- Purpose: keep two soft-iron faces apart when a solenoid closes, so that residual magnetism can't hold them together.
- Rear neighbour: the tip of a fixed pole, a flat ring 3.2 outside with a 1.9 bore.
- Front neighbour: the flat floor of a hollow 3.8 in diameter in the plunger, which lands on it. The rod's seat opens in this floor with a chamfer, 2.2 across.
- A rod 1.8 in diameter runs through the middle and moves with the plunger. The washer is dropped over the rod's end, whose knurl measures up to 1.88.
- Closed force up to 8.9 N, plus the landing of 5.8 g, or of 56 g with the largest payload on the rod, for 250,000 cycles.
- Every tenth of a millimetre here costs closing force.
- Coil heat up to about 100 °C.

The spacer must be non-magnetic, thin and able to take repeated landings. Brass C260 strip meets that and stamps cleanly; a plastic disc this thin could wear through under the landings.

It is 0.2 mm thick. That separates the iron faces, but it costs holding force: at 12 V the pull falls from 2.3 N closed to 0.95 N half a millimetre out, on average 0.27 N for each tenth, and more than that for the first, where the pull is steepest. The 2.3 N that is left, 1.5 N with a hot coil, still holds against the spring's 0.27 N and the 0.49 N of a 50 g payload.

The hole is 2 mm, so it passes the 1.88 knurl and runs free on the rod. The outside is 3.4: centred, it covers the pole's 3.2 tip, and it stays clear of the 3.8 hollow even when it sits against one side of the rod. No fastening is needed, as rod and hollow keep it captive.

The bearing ring, backed by iron on both sides between 2.2 and 3.2 mm, has 4.2 mm², so 8.9 N makes only 2.1 MPa. The landings set its life, and that has to be tested, with the largest payload on the rod too.

The model, in build123d:

```python
"""Stop washer."""

from build123d import *

WASHER_D = 3.4
WASHER_HOLE = 2
WASHER_THICKNESS = 0.2

# The plunger lands on it
with BuildPart() as washer:
    with BuildSketch(Plane.YZ):
        Circle(WASHER_D / 2)
        Circle(WASHER_HOLE / 2, mode=Mode.SUBTRACT)
    extrude(amount=WASHER_THICKNESS)

result = washer.part
```
